- This shaft carries the lift's motion from two links to two push rods under a 3 t pallet truck.
- Datum: the truck's centre line; x outward, the same on both sides.
- Bearings: dry bushes of 70 mm bore, x 294 to 324.
- Link levers, x 129 to 149, and pairs of rod levers, x 224.5 to 239.5 and 270.5 to 285.5. All have 70.1 mm bores and must be fixed to the shaft for good.
- Loads, each side: a push rod's 58 kN across the shaft at x 255, and the link's 13.5 kN at x 139, square to it, both taken by the bearing; 2.6 kN m of torque between rod levers and link.
- Motion: 32° of swing, up to 20 loaded lifts an hour and as many empty.
- Indoors, with floor dust.
- 150 a year.

The rod's force acts 54 mm inside the bearing's middle, which makes 3.1 kN m; the link's acts 170 mm inside, which makes 2.3. Being square to each other, they combine to 3.9 kN m, or 115 MPa in a solid 69.9 mm bar. With the torque's 39 MPa in shear that is about 135 MPa.

A tube with a 10 mm wall would halve the weight, but raise this to about 180 MPa at the levers' welds, where cracks start. So the bar is solid.

S355 welds well and is strong enough. The bar is sawn to 648 mm, which ends it flush with the bearings' outer faces, and ground to 69.9 mm. That gives 0.1 mm of play in the bushes and 0.2 in the levers. There are no steps or keyways: the levers slide on to their places in a jig and are welded. A 0.4 mm chamfer at each end keeps the bushes' lining from being scraped.

The model, in CadQuery:

```python
"""Rocker shaft.  Link levers and rod levers are welded to it in a jig; the welds' toes are ground, and the shaft is straightened."""

import cadquery as cq

RUN = 0.05
ROCKER_D = 70
ROCKER_LUG_X = 294
ROCKER_LUG_T = 30

SHAFT_HALF = ROCKER_LUG_X + ROCKER_LUG_T
SHAFT_R = ROCKER_D / 2 - RUN
SHAFT_LEAD_IN = 0.4

result = (
    cq.Workplane("YZ", origin=(-SHAFT_HALF, 0, 0))
    .circle(SHAFT_R)
    .extrude(2 * SHAFT_HALF)
    .edges("%CIRCLE")
    .chamfer(SHAFT_LEAD_IN)
)
```
